Design the face to which grippers are bolted at the end of a 20 kg robot arm. Tools follow ISO 9409-1-50-4-M6: four M6 screws on Ø50, a Ø31.5 mm centring recess and a 6 mm pin, also on Ø50, midway between two screws.

The tool's face is the datum. The arm ends 8 mm behind it in a tube, Ø92 mm outside and Ø76 mm inside, with eight M4 threads on Ø84 and a reamed hole for a 4 mm dowel between two of them, so that the pin's direction is true to the last axis. Screws must go in from the tool's side and lie below the face. Inside the tube a round circuit board rests on four M3 spacers on Ø60, 5 mm long with 5 mm studs, screwed in from behind; keep it at least 18 mm from the datum.

The worst moment from the tool is 107 N m. Tools are changed often, in dusty halls with some splashing. 500 a year.

The standard fixes the front, so what I decide is mostly depth. A 107 N m moment pulls an M6 screw with up to 2.1 kN, and tools come and go, so I want long threads in aluminium: 9.5 mm, with drill holes of 11.5 mm. The 8 mm between face and tube is too little for that.

So a spigot, 7 mm high and Ø75.94 mm, enters the tube. It centres the flange and makes the middle 15 mm thick, which keeps the screw holes blind and the dust out. Under the 6 mm deep recess 9 mm remain. The board's spacers are screwed into its rear face.

The rim is Ø98 mm, with counterbores that sink the M4 heads. A 4 mm dowel hole in its back clocks the pin hole. Bare metal wouldn't keep splashes from the board: between each M4 hole and the tube's bore the faces meet over less than 2 mm. So I have that face bedded in flange sealant before the screws go in, with an unbroken bead round the spigot's root, inside the screws. Changing tools doesn't disturb it, but whoever takes the flange off must clean both faces and seal them afresh.

I turn it from 6061-T6, bore the recess, and drill and ream the holes.

The part in FreeCAD (millimetres):

```python
"""Tool flange. The tool's face, the datum, lies at z = -78 and looks toward -z; the arm is on the +z side."""

import math
import FreeCAD as App
import Part
from FreeCAD import Vector

FLANGE_DISTANCE = 137
SEAM_SLIP = 0.06  # large spigot in its socket
LEAD_IN = 0.4
PITCH = {3: 0.5, 4: 0.7, 5: 0.8, 6: 1, 8: 1.25, 10: 1.5, 12: 1.75, 16: 2}
CLEARANCE = {3: 3.4, 4: 4.5, 5: 5.5, 6: 6.6, 8: 9, 10: 11, 12: 13.5}
CAP_HEAD = {3: (5.5, 2.5), 4: (7, 3), 5: (8.5, 4), 6: (10, 5), 8: (13, 6), 10: (16, 8), 12: (18, 10)}  # ISO 4762: head, key
HEAD_SINK = 0.2

BRANCH_Z = 59
TOOL_D = 98
TOOL_BORE = 76
TOOL_FACE = BRANCH_Z - FLANGE_DISTANCE
TOOL_FLANGE_T = 8
TOOL_SPIGOT = 7
TOOL_NECK_END = TOOL_FACE + TOOL_FLANGE_T
# Screws and dowels: diameter, length, count, circle
TOOL_SCREW = (4, 12, 8, 84)
FLANGE_DOWEL = (4, 10, 1, TOOL_SCREW[3])  # clocks the flange's pin hole to the last axis
TOOL_BOARD_SCREW = (3, 5, 4, 60)
ISO_SCREW = (6, 16, 4, 50)
ISO_RECESS_D = 31.5
ISO_RECESS_DEPTH = 6
ISO_PIN_D = 6

UP, DOWN = Vector(0, 0, 1), Vector(0, 0, -1)


def tapped(places, d, grip, facing):
    """Threaded holes with their tap drill; facing points out of the metal."""
    depth = grip + 2 * PITCH[d]
    drill_d = round(d - PITCH[d] + 0.01, 1)
    drill_depth = depth + 2 * PITCH[d]
    return [Part.makeCylinder(d / 2, depth, p, -facing).fuse(Part.makeCylinder(drill_d / 2, drill_depth, p, -facing))
            for p in places]


def clear(places, d, depth, facing):
    """Clearance holes with sunk cap heads; facing points out of the metal."""
    head_d = CAP_HEAD[d][0] + 0.5
    return [Part.makeCylinder(CLEARANCE[d] / 2, depth, p, -facing).fuse(Part.makeCylinder(head_d / 2, d + HEAD_SINK, p, -facing))
            for p in places]


def circle_of(screw, z, start=None):
    d, length, count, circle = screw
    first = 180 / count if start is None else start
    angles = [math.radians(first + 360 * k / count) for k in range(count)]
    return [Vector(circle / 2 * math.cos(a), circle / 2 * math.sin(a), z) for a in angles]


SPACER_STUD = 5


def tool_flange_section():
    """The face round the spigot is bedded in flange sealant, with an unbroken bead inside the screws."""
    spigot, top = (TOOL_BORE - SEAM_SLIP) / 2, TOOL_NECK_END + TOOL_SPIGOT
    rim = TOOL_D / 2
    corners = [
        (0, top),
        (spigot - LEAD_IN, top),
        (spigot, top - LEAD_IN),
        (spigot, TOOL_NECK_END),
        (rim - LEAD_IN, TOOL_NECK_END),
        (rim, TOOL_NECK_END - LEAD_IN),
        (rim, TOOL_FACE + LEAD_IN),
        (rim - LEAD_IN, TOOL_FACE),
        (0, TOOL_FACE),
        (0, top),
    ]
    return Part.Face(Part.makePolygon([Vector(x, 0, z) for x, z in corners]))


def tool_board_places(z):
    return circle_of(TOOL_BOARD_SCREW, z, start=20)


ISO_PIN = Vector(ISO_SCREW[3] / 2, 0, TOOL_FACE)


def tool_flange_holes():
    flange_screws = clear(circle_of(TOOL_SCREW, TOOL_FACE), TOOL_SCREW[0], TOOL_FLANGE_T, DOWN)
    tool_screws = tapped(circle_of(ISO_SCREW, TOOL_FACE), ISO_SCREW[0], 7.5, DOWN)
    pin_hole = Part.makeCylinder(ISO_PIN_D / 2, 7, ISO_PIN, UP)
    board_spacers = tapped(tool_board_places(TOOL_NECK_END + TOOL_SPIGOT), 3, SPACER_STUD, UP)
    dowel_place = circle_of(FLANGE_DOWEL, TOOL_NECK_END, start=0)[0]
    flange_dowel = Part.makeCylinder(FLANGE_DOWEL[0] / 2, FLANGE_DOWEL[1] / 2, dowel_place, DOWN)
    return flange_screws + tool_screws + [pin_hole] + board_spacers + [flange_dowel]


def make_tool_flange():
    flange = tool_flange_section().revolve(Vector(0, 0, 0), Vector(0, 0, 1), 360)
    face = Vector(0, 0, TOOL_FACE)
    flange = flange.cut(Part.makeCylinder(ISO_RECESS_D / 2, ISO_RECESS_DEPTH, face))
    flange = flange.cut(Part.makeCone(ISO_RECESS_D / 2 + LEAD_IN, ISO_RECESS_D / 2, LEAD_IN, face))
    for hole in tool_flange_holes():
        flange = flange.cut(hole)
    return flange.removeSplitter()


result = make_tool_flange()
Part.show(result)
```
